The last gear of a gripper's drive moves two racks in opposite directions. Heights are from the front face of the flange that carries it.

- Racks: module 0.8, 20° pressure angle, on opposite sides, pitch lines 8 mm from the axis, at heights 1 to 9 mm.
- The fingers sweep past at 9 mm; stay below.
- Flange: 7075 aluminium, its hub 17 mm across. It has a 13 mm bore, 2.6 mm deep, and below that a slot 8 mm wide and 3.4 mm deep, within a 12.8 mm circle, its four corners rounded to 1.6 mm.
- Torque: 1.9 N·m at full grip and 5 N·m peak, both ways. If one jaw is blocked, all of it falls on one rack.
- Range: 322° of turn, at up to 27 rad/s.
- Open to light dust, greased.
- 800 a year.

A pitch radius of 8 mm at module 0.8 means 20 teeth. The worst tooth load is 5 N·m on one rack, or 625 N. Over 7.8 mm of shared width that is 625 / (7.8 × 0.8 × 0.32) = 310 MPa at the root, and the teeth also run open to dust. So it is 16MnCr5, turned, hobbed and case-hardened.

The shank is 13 mm, smaller than the 14 mm root circle, so the hob runs out freely past the teeth. It is ground 0.05 mm oversize and pressed into the flange, which keeps its grip when the aluminium grows warm.

A press fit alone should not carry the torque, so a tenon with two flats, 7.96 mm apart and 3.2 mm long, stands below the shank. It is longer than the shank, so that it finds its slot before the press fit bites. It is turned to 11.6 mm, so that its sharp corners clear the slot's rounded ones by 0.02 mm; on a 12 mm circle they would overlap them by 0.015 mm.

The teeth end at 8.8 mm, just under the fingers. A 9 mm bore from the front leaves 2.5 mm of metal below the teeth.

The model, in CadQuery:

```python
"""Pinion."""

from math import acos, cos, degrees, hypot, pi, radians, sin, tan
import cadquery as cq

LEAD = 0.3  # lead-in chamfer
SHANK_FIT = 0.05
SLIP = 0.04
PRESSURE_ANGLE = 20
DRILL_POINT = 140
MODULE, PINION_TEETH, BACKLASH = 0.8, 20, 0.04
PINION_BORE, PINION_BORE_L, PINION_FACE = 9, 10, 8.8
PINION_SHANK, PINION_SHANK_L = 13, 2.6  # a shank in a separate flange lets the hob run out
TENON_D, TENON_W, TENON_L = 11.6, 8, 3.2  # two flats carry the torque; they are in their slot before the shank's press fit bites, and their corners clear its rounded ones


def polar(r, angle):
    return r * cos(radians(angle)), r * sin(radians(angle))


def broken(profile):
    """A half section's corners (r, z) or (r, z, chamfer), with the chamfers cut."""
    points = []
    for k, (r, z, *chamfer_size) in enumerate(profile):
        for other in (profile[k - 1], profile[(k + 1) % len(profile)]) if chamfer_size else ():
            share = chamfer_size[0] / hypot(other[0] - r, other[1] - z)
            points.append((r + (other[0] - r) * share, z + (other[1] - z) * share))
        if not chamfer_size:
            points.append((r, z))
    return points


def tooth_flank(module, teeth, shift, thinning, root_r, tip_r):
    """An involute flank as (radius, half the tooth's angle), from its foot to its tip."""
    involute = lambda a: tan(a) - a
    alpha = radians(PRESSURE_ANGLE)
    pitch_r = module * teeth / 2
    base_r = pitch_r * cos(alpha)
    half = (module * (pi / 2 + 2 * shift * tan(alpha)) - thinning) / (2 * pitch_r) + involute(alpha)
    foot_r = max(base_r, root_r)
    return [(r, degrees(half - involute(acos(base_r / r)))) for r in (foot_r, foot_r + 0.45 * (tip_r - foot_r), tip_r)]


def gear_outline(module, teeth, shift, thinning, tip_r):
    """Involute teeth, the first on the x axis."""
    root_r = module * (teeth / 2 + shift - 1.25)
    flank = tooth_flank(module, teeth, shift, thinning, root_r, tip_r)
    (foot_r, foot), (mid_r, mid), (_, tip) = flank
    step = 360 / teeth
    outline = cq.Workplane("XY").moveTo(*polar(root_r, -foot))
    for middle in (k * step for k in range(teeth)):
        if foot_r > root_r:
            outline = outline.lineTo(*polar(foot_r, middle - foot))
        outline = (
            outline.threePointArc(polar(mid_r, middle - mid), polar(tip_r, middle - tip))
            .threePointArc(polar(tip_r, middle), polar(tip_r, middle + tip))
            .threePointArc(polar(mid_r, middle + mid), polar(foot_r, middle + foot))
        )
        if foot_r > root_r:
            outline = outline.lineTo(*polar(root_r, middle + foot))
        outline = outline.threePointArc(polar(root_r, middle + step / 2), polar(root_r, middle + step - foot))
    return outline.close()


def tip_radius(module, teeth, shift=0.0):
    return module * (teeth / 2 + shift + 1)


PINION_PROFILE = [(0, -PINION_SHANK_L - TENON_L), (TENON_D / 2, -PINION_SHANK_L - TENON_L, LEAD), (TENON_D / 2, -PINION_SHANK_L),
                  ((PINION_SHANK + SHANK_FIT) / 2, -PINION_SHANK_L, LEAD), ((PINION_SHANK + SHANK_FIT) / 2, 0), (tip_radius(MODULE, PINION_TEETH), 0),
                  (tip_radius(MODULE, PINION_TEETH), PINION_FACE, 0.2), (PINION_BORE / 2, PINION_FACE, 0.2),
                  (PINION_BORE / 2, PINION_FACE - PINION_BORE_L), (0, PINION_FACE - PINION_BORE_L - PINION_BORE / 2 / tan(radians(DRILL_POINT / 2)))]


def tooth_gaps(module, teeth, shift, thinning, width):
    """The gaps to take out of the blank."""
    tip_r = tip_radius(module, teeth, shift)
    teeth_body = gear_outline(module, teeth, shift, thinning, tip_r + 0.02).extrude(width)
    return cq.Workplane("XY").circle(tip_r + 1).extrude(width).cut(teeth_body)


blank = cq.Workplane("XZ").polyline(broken(PINION_PROFILE)).close().revolve(360, (0, 0), (0, 1))

flat_y, end_z = (TENON_W - SLIP) / 2, -PINION_SHANK_L - TENON_L
flat = (  # the flats, with their lead-in
    cq.Workplane("YZ")
    .polyline([(flat_y - LEAD, end_z), (TENON_D, end_z), (TENON_D, -PINION_SHANK_L), (flat_y, -PINION_SHANK_L), (flat_y, end_z + LEAD)])
    .close()
    .extrude(TENON_D, both=True)
)

result = (
    blank.cut(tooth_gaps(MODULE, PINION_TEETH, 0, BACKLASH, PINION_FACE))
    .cut(flat)
    .cut(flat.mirror("XZ"))
)
```
